A robot's wheel covers are thin ABS domes that have to be screwed to a steel base plate. Your part is the link: bonded inside the cover, screwed to the plate.

Datum: the plate's top face, and the vertical line through the centre of the cover's ball shape. That centre is 98.6 mm above the plate. The inside of the cover has a radius of 350.4 mm. The plate has an M5 thread 272 mm out from the line and ends about 310 mm out. The screw has a 15 mm captive washer and is driven from straight above.

The cover slides on from the side, and its joints to the neighbouring shells are set before tightening, so allow 1.5 mm of shift every way. Two dimples in the cover, 4 mm wide and 1.4 deep, are drilled to suit your part. A kick may put 50 N on this fixing in any direction. 400 a year.

The part has to match a ball on one side and a flat plate on the other. Printed PA12 gives that shape without a tool, which suits 400 a year.

A glue pad 40 wide, 54 high and 4 thick follows the cover's inside, with 0.1 mm left for glue. Two pips, 28 apart, drop into the dimples and set the lug's place. They fit just as well with the lug upside down, so bond it with the rib above the shelf.

From the pad a shelf 10 thick reaches in to the screw. It narrows inward but still carries the whole washer. The hole is 8 mm, which gives the M5 screw its 1.5 mm of shift.

The weakest section is at that hole. 50 N at the middle of the pad, 70 mm away, makes 3.5 N m there. About 13.8 mm of width is left: 3500 / (13.8 x 10² / 6) = 15 MPa, against some 45 that PA12 stands.

A 4 mm rib ties shelf and pad together. It leaves the shelf's top 24 mm outside the screw and slopes away, so the driver has room.

The model, in FreeCAD:

```python
"""Lower cover lug. The plate's top face is z = 108, the centre of the cover's ball lies on the z axis, and the pad faces -y."""

import math
import FreeCAD as App
import Part
from FreeCAD import Vector

WALL = 3
BOND = 0.1  # glue line
PAD = 4  # wall of lugs, and of the printed pieces that are glued in
PIP_D, PIP_H = 4, 1.4  # what is glued in has pips, which seat in dimples drilled from a jig inside the shell
SKIRT_R = 342
SKIRT_Z = 202
COVER_RIM = 240
COVER_LEAN = 17
COVER_RISE = 94
COVER_R = (COVER_RIM**2 + COVER_RISE**2) / (2 * COVER_RISE)
COVER_SEAT = math.sqrt(SKIRT_R**2 - COVER_RIM**2)  # of its rim from the skirt's centre
COVER_OFFSET = COVER_SEAT + COVER_RISE - COVER_R  # of its centre
COVER_Z = SKIRT_Z - COVER_OFFSET * math.sin(math.radians(COVER_LEAN))
CASTOR_H = 100
BASE_T = 8
BASE_TOP = CASTOR_H + BASE_T
LUG_W, LUG_T, LUG_PIPS, LUG_HOLE = 40, 10, 28, 8  # skirts and covers float 1.5 on their M5 screws, to set the joints
COVER_LUG_R = (272, 264)


def prism(points, direction):
    """A solid swept along a direction from a flat outline."""
    return Part.Face(Part.makePolygon(points + points[:1])).extrude(direction)


def turned(outline):
    """A solid of revolution about z from (diameter, z) corners."""
    points = [Vector(d / 2, 0, z) for d, z in outline]
    face = Part.Face(Part.makePolygon(points + points[:1]))
    return face.revolve(Vector(0, 0, 0), Vector(0, 0, 1), 360)


def under(place, depth):
    return place * App.Placement(Vector(0, 0, -depth), App.Rotation())


def pips(places, play=BOND):
    """Shaped like a drill's point, under places on a shell's skin."""
    d, tip = PIP_D - play, PIP_H - play
    pip = turned([(0, -1), (d, -1), (d, tip - 0.3 * d), (0, tip)])
    return [pip.transformed(under(p, WALL).toMatrix()) for p in places]


def on_skirt(x, z, ball=SKIRT_R, centre=SKIRT_Z):
    """The place on a ball-shaped skin at x and a height, its z outward."""
    outward = Vector(x, -math.sqrt(ball**2 - x**2 - (z - centre) ** 2), z - centre)
    return App.Placement(Vector(0, 0, centre) + outward, App.Rotation(Vector(0, 0, 1), outward))


LOWER_COVER_LUG = (COVER_R, COVER_Z, COVER_LUG_R[0], BASE_TOP, (BASE_TOP - 6, BASE_TOP + 48))


def lug_pips(ball, centre, pad):
    return [on_skirt(x, sum(pad) / 2, ball, centre) for x in (-LUG_PIPS / 2, LUG_PIPS / 2)]


def lug(ball, centre, screw_r, seat, pad):
    """A shelf with a rib and a glue pad, inside a ball-shaped shell at its front."""
    middle = Vector(0, 0, centre)
    piece = Part.makeBox(LUG_W, 160, pad[1] - pad[0], Vector(-LUG_W / 2, -380, pad[0]))
    piece = piece.cut(Part.makeSphere(ball - WALL - BOND - PAD, middle))

    shelf = prism(
        [
            Vector(-10, 10 - screw_r, seat),
            Vector(-LUG_W / 2 + 2, -ball, seat),
            Vector(LUG_W / 2 - 2, -ball, seat),
            Vector(10, 10 - screw_r, seat),
        ],
        Vector(0, 0, LUG_T),
    )

    tip = max(pad, key=lambda z: abs(z - seat))
    reach = math.sqrt((ball - WALL - 2) ** 2 - (tip - centre) ** 2)
    rib = prism(
        [
            Vector(-2, -screw_r - 18, seat + LUG_T / 2),
            Vector(-2, -ball, seat + LUG_T / 2),
            Vector(-2, -ball, tip),
            Vector(-2, -reach, tip),
        ],
        Vector(4, 0, 0),
    )

    piece = piece.fuse(shelf).fuse(rib).removeSplitter()
    piece = piece.common(Part.makeSphere(ball - WALL - BOND, middle))
    piece = piece.cut(Part.makeCylinder(LUG_HOLE / 2, LUG_T, Vector(0, -screw_r, seat)))
    return piece.multiFuse(pips(lug_pips(ball, centre, pad))).removeSplitter()


result = lug(*LOWER_COVER_LUG)
Part.show(result)
```
